Design the soft band that holds a finger's knuckle links together from below and lies between them and the skin. Start x at the front face of the fixed piece on the hand, along the chain; z = 0 is 0.5 mm above the links' undersides. The links are 16 wide. Side anchors, 3.4 long, 1 high and 1.8 out, lie level with the undersides, from z = -0.5 to 0.5, at x = -2.1, 8.9, 19.9, 30.9, 41.9 and 52.9, with the hinges drawn apart. Between them are five hinges, which go from straight to about 90° in all, and each lengthens by 0.5 mm. At the rear the band is bonded on a soft block from x = -6 to -1.5, top at z = -2. In front, the next band's lap comes in from below between x = 51.5 and 56, up to z = -1.25. Sweat, daily use; 450 a year.

It must stretch at every hinge and be kind to skin, so it is silicone, pressed in a mould by itself.

The section is a shallow channel, 21 mm wide: a floor of 1.5 mm under the links and a rim of 2.45 mm on each side, rising 2 mm over the floor. The rims hold six pairs of pockets, and cover the anchors' ends by 0.7 mm. The band is stretched over the anchors after moulding, which spares it a mould that would have to close round the links.

I mould it with the hinges bent by 13, 12, 10, 5 and 5°, 45° in all. That is halfway to a fist, so the silicone is strained both ways by less than a band moulded straight would be one way.

For the last 4.5 mm the lower half of the floor is left out, and the next band is bonded in there without a step toward the skin.

The model, in FreeCAD:

```python
"""Knuckle strip, drawn bent, in the frame of the third link from the hand: the origin lies in that link's rear face, at the brief's x = 22.5 when the hinges are straight and drawn apart."""

import math
import FreeCAD as App
import Part
from FreeCAD import Vector

HALF, PITCH, SLACK, LIP, AXIS = 8, 10.5, 0.5, 3, 1.3  # of a knuckle link
SOLE = -0.5
HOOK_R = 1.8
GLOVE_TOP, FOOT, GLOVE_RIM, GLOVE_EDGE, GLOVE_PLAY = 1.5, 2, 2.5, 0.5, 0.05
WING_L, WING_T, WING_OUT, WING_AT = 3.4, 1, 1.8, 2.1  # WING_AT: behind a link's front face
STRIP_JOINT, STRIP_LAP, LAP_Z = 11.5, 4.5, (SOLE - FOOT) / 2  # from the long link's rear face
KNUCKLE_BENDS = (13, 12, 10, 5, 5)
HOME = 3  # the number of the link in whose frame the strip is drawn
RISER_X = -6


def pos(x, y, z):
    return App.Placement(Vector(x, y, z), App.Rotation())


def tilt(angle):
    return App.Placement(Vector(0, 0, 0), App.Rotation(Vector(0, 1, 0), angle))


def pivot():
    """A link tilts on the hooks that lie in its seats."""
    return pos(LIP + HOOK_R, 0, AXIS)


def bent(angle):
    return pos(SLACK, 0, 0) * pivot() * tilt(angle) * pivot().inverse()


def chain():
    """The places of the links from the knuckle to the long link, in the base piece's frame."""
    place, links = App.Placement(), []
    for bend in KNUCKLE_BENDS:
        links.append(place * bent(bend))
        place = links[-1] * pos(PITCH, 0, 0)
    return links


def wings():
    """A pair of anchors, which lie in the rims of the silicone."""
    wing = Part.makeBox(WING_L, WING_OUT + 1, WING_T, Vector(-WING_L / 2, HALF - 1, SOLE))
    return Part.makeCompound([wing, wing.mirror(Vector(0, 0, 0), Vector(0, 1, 0))])


def strip_section():
    """A floor under the links' soles, with a rim on each side, as (y, z)."""
    inner, outer = HALF + GLOVE_PLAY, HALF + GLOVE_RIM
    side = [(outer - GLOVE_EDGE, -FOOT), (outer, -FOOT + GLOVE_EDGE),
            (outer, GLOVE_TOP - GLOVE_EDGE), (outer - GLOVE_EDGE, GLOVE_TOP),
            (inner, GLOVE_TOP), (inner, SOLE)]
    return side + [(-y, z) for y, z in side[::-1]]


def mitre(place, bend):
    """Where the strip turns, at the hinge behind a link."""
    return place * pivot() * tilt(-bend / 2) * pos(0, 0, -AXIS / math.cos(math.radians(bend / 2)))


def polygon_face(points):
    return Part.Face(Part.makePolygon(points + points[:1]))


def band(stations):
    """The strip's outer form, ruled from station to station."""
    section = strip_section()
    rails = [[place.multVec(Vector(0, y, z)) for place in stations] for y, z in section]
    faces = [polygon_face([rail[end] for rail in rails]) for end in (0, -1)]
    for i in range(len(section)):
        j = (i + 1) % len(section)
        a, b = rails[i], rails[j]
        if section[i][0] == section[j][0]:
            # an upright wall is flat over the whole length
            faces.append(polygon_face(a + b[::-1]))
            continue
        for k in range(len(stations) - 1):
            if section[i][1] == section[j][1]:
                faces.append(polygon_face([a[k], a[k + 1], b[k + 1], b[k]]))
            else:
                # the bevelled edges twist slightly between the mitres
                faces.append(Part.makeRuledSurface(Part.makeLine(a[k], b[k]),
                                                   Part.makeLine(a[k + 1], b[k + 1])))
    return Part.Solid(Part.Shell(faces))


def strip(stations, anchors, lap):
    """It runs through stations, and has a pocket for each pair of wings. At the lap, what lies under the place is left out."""
    body = band(stations)
    for place in anchors:
        body = body.cut(wings().transformed(place.toMatrix()))
    under = Part.makeBox(STRIP_LAP, 3 * HALF, 2 * FOOT, Vector(0, -1.5 * HALF, -2 * FOOT))
    return body.cut(under.transformed(lap.toMatrix()))


def make_knuckle_strip():
    """From the base piece to the long link."""
    links = chain()
    view = links[HOME - 1].inverse()
    end = links[-1] * pos(STRIP_JOINT, 0, 0)
    mitres = [mitre(place, bend) for place, bend in zip(links, KNUCKLE_BENDS)]
    stations = [pos(RISER_X, 0, 0)] + mitres + [end]
    anchors = [pos(-WING_AT, 0, 0)] + [place * pos(PITCH - WING_AT, 0, 0) for place in links]
    lap = end * pos(-STRIP_LAP, 0, LAP_Z)
    return strip([view * place for place in stations], [view * place for place in anchors], view * lap)


result = make_knuckle_strip()
Part.show(result)
```
